- Covers the electronics on top of a crop-spraying drone and seals them against water jets (IP65).
- Datum: centre of the body's flat rim, x to the nose, z up.
- Rim: twelve-cornered, about 4 mm wide. Corners at (±172, ±58), (±87, ±143) and (±12, ±126), less 0.3 mm all round.
- A sponge cord, 1.9 mm wide and standing 0.8 mm proud, runs with its middle 2 mm inside the rim's outer edge.
- M3 inserts in bosses level with the rim, inside the cord, at (±70, ±126) and (±150, ±48). They take M3 x 8 button-head screws, each on a nylon sealing washer 7 mm across and 0.5 mm thick.
- To clear: a controller up to z = 31 within ±36 x ±23; modules up to z = 25 out to x = ±98, |y| = 31; leads up to z = 22 at |y| = 50.
- A camera-port disc on the nose, 40 mm wide, rises 5 mm above the rim. Its back is at x = 171.7.
- Satellite and radio signals must pass.
- Strong sun, pesticide, rotor wash. Must be easy to see over crops.
- Highest point: z = 150. 3,000 a year.

Sun, spray and radio signals together rule out metal and most painted parts. I choose ASA, coloured red right through, because it keeps its colour and toughness outdoors. At 3,000 a year a double-curved shell is worth an injection mould.

The roof is 2.3 mm thick and crowned, 60 mm above the rim at its highest, which leaves about 27 mm over the controller for plugs and leads. The skirt is thicker, 3.6 mm, so that its lower face covers the whole width of the sponge cord.

The eight screws stand in posts that reach down to the bosses. Their heads sink into 7.4 mm wells whose floors are 2.5 mm thick, so the screws press solid plastic onto the bosses and do not bend the roof. The holes lie inside the cord, so the sealing washer under each head has to keep the water out; the well clears it by 0.2 mm all round. The holes are 3.8 mm, to allow for shrinkage across the long shell. At the nose a raised brow stands behind the camera port's disc, which passes in front of the skirt. A skirt that ran on straight there would have 0.1 mm to spare. That is too little: 0.1% less shrinkage, or a shell 10 K warmer than the body, moves the nose forward by over 0.15 mm, against the disc. So skirt and brow are set back to x = 171.1 behind the disc, which leaves 0.6 mm. The skirt is still 3.1 mm thick there and covers the cord. The setback runs up through the brow's whole front, so the mould still opens straight. Inside corners are blended by 1.2 mm where skirt facets meet.

The part in build123d (millimetres):

```python
"""Canopy. Its heights count from 26 mm below the body's rim."""

import math
from functools import cache
from build123d import *

DRAFT = math.tan(math.radians(0.6))
ARM_ANGLES = (45, 135, 225, 315)
BODY_CORNERS = [(172, 58), (87, 143), (12, 126)]  # nose, wing and waist of one quarter
NOSE_X = BODY_CORNERS[0][0]
ARM_FACE = sum(BODY_CORNERS[0]) / math.sqrt(2)
RIM_Z = 26
SHELL_FILLET = 1.2
WING_SCREW, END_SCREW = (70, 126), (150, 48)
CANOPY_ROWS = [(-178, 55, 35, 37, 33), (-140, 71, 49, 53, 42), (-95, 84, 63, 69, 46), (-48, 90, 74, 81, 46),
               (0, 89, 79, 86, 44), (46, 84, 78, 85, 42), (92, 77, 69, 76, 40), (135, 66, 52, 57, 38),
               (178, 54, 31, 33, 29)]
SKIRT_HEIGHTS = [6, 6, 5, 13, 15, 9]  # at the corners of one side, from the nose
SKIRT_WALL, CANOPY_WALL = 3.6, 2.3
BEVEL_IN, BEVEL_TOP = 40, 95
CANOPY_WELL_D, CANOPY_WELL_FLOOR, CANOPY_HOLE = 7.4, 2.5, 3.8
BROW = [(30, 28), (13, 38)]  # y, z of one side of the brow over the camera port
SETBACK = 0.9  # of skirt and brow from NOSE_X; keeps them off the camera port's disc as the shell shrinks or warms
CHEEK, CHEEK_H, CHEEK_OUT = (-58, -24), 7, 0.9  # the step in the skirt, beside each front arm


def both_sides(half):
    """Closes an outline by its mirror image about the second axis."""
    return [*half, *[(-a, b) for a, b in reversed(half)]]


def all_round(quarter):
    half = both_sides(quarter)
    return [*half, *[(a, -b) for a, b in reversed(half)]]


def four(x, y):
    return [(x, y), (-x, y), (-x, -y), (x, -y)]


def oblong(x0, x1, y0, y1):
    return [(x0, y0), (x1, y0), (x1, y1), (x0, y1)]


def inset(points, by):
    """An anticlockwise outline with its edges moved inward, by one distance or by one for each edge."""
    by = by if isinstance(by, list) else [by] * len(points)
    lines = []
    for (x0, y0), (x1, y1), d in zip(points, points[1:] + points[:1], by):
        length = math.hypot(x1 - x0, y1 - y0)
        nx, ny = (y0 - y1) / length, (x1 - x0) / length
        lines.append((nx, ny, nx * x0 + ny * y0 + d))
    return [((c * e - b * f) / (a * e - b * d), (a * f - c * d) / (a * e - b * d))
            for (a, b, c), (d, e, f) in zip(lines[-1:] + lines, lines)]


def stacked(*levels):
    """A flat-faced solid through outlines with parallel edges, each with its height."""
    rings = [[Vector(x, y, z) for x, y in points] for points, z in levels]
    sides = [[low[k - 1], low[k], high[k], high[k - 1]] for low, high in zip(rings, rings[1:]) for k in range(len(low))]
    return Solid(Shell([Face(Wire.make_polygon(corners)) for corners in (rings[0][::-1], *sides, rings[-1])]))


def drafted(points, start, end, lean=DRAFT):
    """A prism that narrows from start to end."""
    return stacked((points, start), (inset(points, abs(end - start) * lean), end))


def turned(profile):
    """A solid of revolution about z from its (radius, height) corners."""
    with BuildPart() as solid:
        with BuildSketch(Plane.XZ):
            Polygon(*profile, align=None)
        revolve(axis=Axis.Z)
    return solid.part


def peg(d, start, end, lean=DRAFT):
    """A boss or core pin on z, d across at start, that narrows toward end."""
    return turned([(0, start), (d / 2, start), (d / 2 - abs(end - start) * lean, end), (0, end)])


def prism(points, plane, half):
    """An outline on a plane, drawn out by half to each side."""
    with BuildPart() as solid:
        with BuildSketch(plane.offset(-half)):
            Polygon(*points, align=None)
        extrude(amount=2 * half, dir=plane.z_dir)
    return solid.part


BODY_OUTLINE = all_round(BODY_CORNERS)
CANOPY_SCREWS = four(*WING_SCREW) + four(*END_SCREW)


def canopy_section(x, width, crease, crown, wing, wall):
    """Crowned spine, bevel, and a hollow flank that runs out into the wing."""
    width, crease, crown, wing = width - wall / 2, crease - wall, crown - wall, wing - wall
    edge, bevel = BODY_CORNERS[1][1] + 8, (width - 8, crease + (crown - crease) * 0.45)
    edges = [Edge.make_three_point_arc((x, -bevel[0], bevel[1]), (x, 0, crown), (x, *bevel)),
             Edge.make_line((x, edge, 0), (x, -edge, 0))]
    for s in (1, -1):
        edges += [Edge.make_line((x, s * bevel[0], bevel[1]), (x, s * width, crease)),
                  Edge.make_bezier((x, s * width, crease), (x, s * (width + 24), wing + (crease - wing) * 0.25),
                                   (x, s * (width + 30), wing), (x, s * edge, wing - 2)),
                  Edge.make_line((x, s * edge, wing - 2), (x, s * edge, 0))]
    return Wire(edges)


@cache
def canopy_form(share=0):
    """The canopy as a solid, less that share of its wall; any but the outer one runs out below the rim."""
    edge = RIM_Z * DRAFT + 0.1 + share * SKIRT_WALL
    skirt = [RIM_Z + share + h for h in SKIRT_HEIGHTS + SKIRT_HEIGHTS[::-1]]
    levels = [(edge, [RIM_Z - share] * len(skirt)), (edge + 0.4, skirt), (edge + BEVEL_IN, [BEVEL_TOP + share] * len(skirt))]
    rings = [Wire.make_polygon([(x, y, z) for (x, y), z in zip(inset(BODY_OUTLINE, by), heights)]) for by, heights in levels]
    roof, sides = Solid.make_loft([canopy_section(*row, share * CANOPY_WALL) for row in CANOPY_ROWS]), Solid.make_loft(rings, ruled=True)
    with BuildPart() as form:
        add(roof)
        add(sides, mode=Mode.INTERSECT)
        if share == 1:
            # inside, the skirt's facets blend into each other, and into the roof along the flanks
            corners = [e for e in form.edges() if (e @ 0.5).Z > RIM_Z and sides.shell().distance_to(e @ 0.5) < 0.01]
            eaves = [e for e in corners if roof.shell().distance_to(e @ 0.5) < 0.01]
            shallow = [e for e in eaves if abs((e @ 0.5).Y) < BODY_CORNERS[0][1] or (e @ 0.5).X < -BODY_CORNERS[1][0]]
            fillet([e for e in corners if e not in shallow], SHELL_FILLET)
    return form.part


def canopy_well():
    """The sunken seat of a rim screw."""
    return peg(CANOPY_WELL_D, RIM_Z + CANOPY_WELL_FLOOR, BEVEL_TOP, -DRAFT)


with BuildPart() as posts:
    with Locations(*CANOPY_SCREWS):
        add(peg(CANOPY_WELL_D + 3.6, RIM_Z, BEVEL_TOP, -DRAFT))
    add(canopy_form(0.4), mode=Mode.INTERSECT)
with BuildPart() as brow:
    add(prism(both_sides(BROW), Plane.YZ.offset(NOSE_X), 12))
    add(drafted(oblong(NOSE_X - 20, NOSE_X - 0.5, -40, 40), RIM_Z, BROW[1][1] + 1), mode=Mode.INTERSECT)
cheek = Rot(0, 0, ARM_ANGLES[0]) * drafted(oblong(ARM_FACE - 3, ARM_FACE + CHEEK_OUT, *CHEEK), RIM_Z, RIM_Z + CHEEK_H, 0.06)
with BuildPart() as canopy:
    add(canopy_form())
    add([brow.part, cheek, cheek.mirror(Plane.XZ)])
    # room behind the camera port's disc, open upward for the mould
    add(drafted(oblong(NOSE_X - SETBACK, NOSE_X + 1, -BROW[0][0] - 2, BROW[0][0] + 2), RIM_Z - 1, BROW[1][1] + 2, -DRAFT), mode=Mode.SUBTRACT)
    add(canopy_form(1), mode=Mode.SUBTRACT)
    add(posts.part)
    with Locations(*CANOPY_SCREWS):
        add(canopy_well(), mode=Mode.SUBTRACT)
        add(peg(CANOPY_HOLE, RIM_Z - 1, RIM_Z + CANOPY_WELL_FLOOR + 1, 0), mode=Mode.SUBTRACT)

result = canopy.part
```
